Each end of a small air cylinder's stroke needs a soft stop. One design should serve both ends, so we need 40,000 a year.

The stop sits on a flat seat, at least 27.4 mm across, inside a 32 mm bore. A metal hub rises 1.2 mm from that seat: a groove of 19 mm diameter and 0.7 mm width at the bottom, then a 20 mm bead with a chamfered end. The stop has to hold itself on this hub, and go on by hand.

A flat metal face strikes it with 0.14 J while air pushes with up to 804 N. That face must never reach the hub. Afterwards, air at only 0.05 MPa has to get across the stop and part the two. The supply hole is 2 mm in diameter.

Expect grease, dry air and 5 to 60 °C.

A flat ring uses the little height there is. It is 27 mm across, 20.4 mm in the bore and 1.8 mm thick, so it stands 0.6 mm above the hub. I estimate that the blow squeezes it by 0.4 mm at worst, which a test must confirm.

Urethane of 95 Shore A is stiff enough for this. Under the steady 804 N its 193 mm² of struck face carries 4.2 MPa. It is injection moulded, parted at the seat face and gated at the rim between two slots.

To hold itself, the ring has a lip at its seat end, 0.6 mm thick with a 19 mm bore. The lip stretches 5% over the 20 mm bead and snaps into the groove. A 0.3 mm chamfer leads it on.

Four slots, 2 mm wide and 0.5 mm deep, cross the struck face. Together they pass 4 mm², more than the 3.1 mm² of the supply hole, so air reaches the middle and the faces part.

The part in FreeCAD (millimetres):

```python
"""Bumper. A ring with a lip in its bore, and air slots across the face that is struck."""

import FreeCAD as App
import Part
from FreeCAD import Vector

EDGE = 0.3  # chamfer that leads the lip onto the hub
BUMPER_D, BUMPER_T, BUMPER_R = 27, 1.8, 0.2  # urethane, 95 Shore A
HUB_D = 20
HUB_GROOVE_D, HUB_GROOVE_W = 19, 0.7  # the bumper's lip snaps into it
BUMPER_BORE, BUMPER_LIP_T = HUB_D + 0.4, HUB_GROOVE_W - 0.1
VENTS, VENT_W, VENT_DEPTH = 4, 2, 0.5  # slots that let air across the bumper at its stop


def rims(part, diameter, *heights):
    """A part's circular edges of that diameter, at those heights."""
    return [edge for edge in part.Edges
            if isinstance(edge.Curve, Part.Circle)
            and abs(edge.Curve.Radius - diameter / 2) < 1e-4
            and any(abs(edge.Curve.Center.z - z) < 1e-4 for z in heights)]


bumper = Part.makeCylinder(BUMPER_D / 2, BUMPER_T)
bumper = bumper.cut(Part.makeCylinder(HUB_GROOVE_D / 2, BUMPER_T))
bumper = bumper.cut(Part.makeCylinder(BUMPER_BORE / 2, BUMPER_T, Vector(0, 0, BUMPER_LIP_T)))
bumper = bumper.makeChamfer(EDGE, rims(bumper, HUB_GROOVE_D, 0))
bumper = bumper.makeFillet(
    BUMPER_R, rims(bumper, BUMPER_D, BUMPER_T) + rims(bumper, BUMPER_BORE, BUMPER_LIP_T, BUMPER_T))

vent = Part.makeBox(BUMPER_D, VENT_W, BUMPER_T, Vector(0, -VENT_W / 2, BUMPER_T - VENT_DEPTH))
for i in range(VENTS):
    angle = 180 / VENTS + i * 360 / VENTS
    bumper = bumper.cut(vent.rotated(Vector(0, 0, 0), Vector(0, 0, 1), angle))

result = bumper
Part.show(result)
```
